Design the block that grips the fixed electrode arm of a spot-welding gun and feeds it 10 kA pulses. Datum: the arm's upright axis at the block's mid-height, x toward the electrodes.

The arm is a 50 mm round tube, placed by a 10 mm cross pin from +y at mid-height. The weld force, 4.5 kN, pulls it down 150 mm ahead of its axis. Insulating pads bear on the block at y = ±60; through each come four M10 screws at x = -35 and -161, z = ±15, in insulating bushes and drawn to 17 kN. A flat copper strap meets the block at x = -195 with two M10 screws at z = ±12.5.

There is room to 40 mm above and 45 mm below the datum. The arm must come out for repair. We build 20 guns a year.

The block is both clamp and conductor, so I choose aluminium 6061-T6, tinned so that its contacts don't oxidise. It is sawn from flat bar, then bored and slit on the mill.

It is 245 × 120 × 60 mm. The 60 mm height gives the tube a long grip and stays inside the room. From the bore a 3 mm slit runs to the front, and two M10 screws across it close the clamp. A side plate of the gun covers the pin, so for repair the block is unscrewed and lowered with the arm, which comes out once the pin is pulled. The pin is pressed into the block, ends blind in the arm and stands out only 3 mm, so it must be one with an internal thread to pull it by. If the grip failed, the pin alone would carry 4.5 kN at 57 MPa in shear.

The side screws are the limit. With only the brief's four on each side, the force acts 248 mm from their middle: 1,116 Nm over eight screws at 65 mm, plus the direct share, makes about 2.7 kN on the front ones. Friction at 17 kN and 0.15 holds only 2.55 kN, so with eight the block is 6% short and slips at full force. I therefore give it threads for two more M10 screws on each side, at x = -65 and z = ±15. The force then acts 237 mm from the middle of the twelve: 1,067 Nm and the direct share put 1.9 kN on the front ones, which are the most loaded. Of the designer of the pads and side plates I ask two more 13 mm holes in each, at the same places, for the same insulating bushes. Slip at full force still has to be tested.

The part in CadQuery (millimetres):

```python
"""Arm holder. The origin is the middle of the gun's flange face; the brief's datum lies at x = 140, y = 0, z = -395."""

import math
import cadquery as cq

PITCH = {3: 0.5, 4: 0.7, 5: 0.8, 6: 1, 8: 1.25, 10: 1.5, 12: 1.75, 16: 2, 20: 2.5}
TAP_DRILL = {3: 2.5, 4: 3.3, 5: 4.2, 6: 5, 8: 6.8, 10: 8.5, 12: 10.2, 16: 14, 20: 17.5}
CLEAR = {3: 3.4, 4: 4.5, 5: 5.5, 6: 6.6, 8: 9, 10: 11, 12: 13.5, 16: 17.5, 20: 22}
DRILL_POINT = 118
LEAD_IN = 1


def corners(wide, high, x=0, y=0):
    return [(x + i * wide / 2, y + j * high / 2) for i, j in ((1, 1), (-1, 1), (-1, -1), (1, -1))]


DOWEL = 10
TRANSFORMER = (-40, 110, -355, -55)
TERMINAL = 15
ARM_HOLDER, HOLDER_Z, SLIT = (TRANSFORMER[0] - TERMINAL, 190, 120, 60), -365, 3  # back, front, width, height
GUN_ARM_X = 140
GUN_ARM = (50, 21)
LUG_POINTS = [(0, -12.5), (0, 12.5)]
HOLDER_MIDDLE = HOLDER_Z - ARM_HOLDER[3] / 2
HOLDER_POINTS = corners(126, 30, 42, HOLDER_MIDDLE) + [(75, HOLDER_MIDDLE + 15), (75, HOLDER_MIDDLE - 15)]  # without the last two the block slips at full force
PINCH_POINTS = [(0, -15), (0, 15)]
HOLDER_HALF = ARM_HOLDER[2] / 2
HOLDER_BOTTOM = HOLDER_Z - ARM_HOLDER[3]


def tapped_holes(at, points, d, depth):
    """Blind tapped holes as a tool. The workplane lies on the mouths and its z points out of the metal."""
    core = TAP_DRILL[d] / 2
    floor = -(depth + 3 * PITCH[d])  # how deep the full diameter of the drill goes
    tip = floor - core / math.tan(math.radians(DRILL_POINT / 2))
    bit = (
        cq.Workplane("XZ")
        .polyline([(0, 0), (d / 2, 0), (d / 2, -depth), (core, -depth), (core, floor), (0, tip)])
        .close()
        .revolve(360, (0, 0), (0, 1))
        .val()
    )
    return at.pushPoints(points).eachpoint(lambda loc: bit.moved(loc), useLocalCoordinates=True)


def make_arm_holder():
    length = ARM_HOLDER[1] - ARM_HOLDER[0]
    holder = cq.Workplane("XY", origin=(ARM_HOLDER[0], 0, HOLDER_BOTTOM)).box(
        length, ARM_HOLDER[2], ARM_HOLDER[3], centered=(False, True, False)
    )

    # the arm's seat, with a lead-in from below
    seat = (
        cq.Workplane("XY", origin=(GUN_ARM_X, 0, HOLDER_BOTTOM))
        .circle((GUN_ARM[0] + 0.05) / 2)
        .extrude(ARM_HOLDER[3])
    )
    holder = holder.cut(seat).faces("<Z").edges("%CIRCLE").chamfer(LEAD_IN)

    # tapped holes in both sides and for the lug
    right = cq.Workplane("XZ", origin=(0, -HOLDER_HALF, 0))
    left = cq.Workplane("ZX", origin=(0, HOLDER_HALF, 0))
    back = cq.Workplane(cq.Plane(origin=(ARM_HOLDER[0], 0, HOLDER_MIDDLE), xDir=(0, 1, 0), normal=(-1, 0, 0)))
    holder = (
        holder.cut(tapped_holes(right, HOLDER_POINTS, 10, 20))
        .cut(tapped_holes(left, [(z, x) for x, z in HOLDER_POINTS], 10, 20))
        .cut(tapped_holes(back, LUG_POINTS, 10, 20))
    )

    # pinch screws: clearance on one side of the slit, thread on the other
    pinch = cq.Workplane("XZ", origin=(ARM_HOLDER[1] - 14, 0, HOLDER_MIDDLE)).pushPoints(PINCH_POINTS)
    holder = holder.cut(pinch.circle(CLEAR[10] / 2).extrude(HOLDER_HALF))
    holder = holder.cut(pinch.circle(10 / 2).extrude(-HOLDER_HALF))

    # a dowel places and clocks the arm
    key = cq.Workplane("XZ", origin=(GUN_ARM_X, 0, HOLDER_MIDDLE)).circle(DOWEL / 2).extrude(-HOLDER_HALF)
    slit = cq.Workplane("XY", origin=(GUN_ARM_X, 0, HOLDER_BOTTOM)).box(
        ARM_HOLDER[1] - GUN_ARM_X, SLIT, ARM_HOLDER[3], centered=(False, True, False)
    )
    return holder.cut(key).cut(slit)


result = make_arm_holder()
```
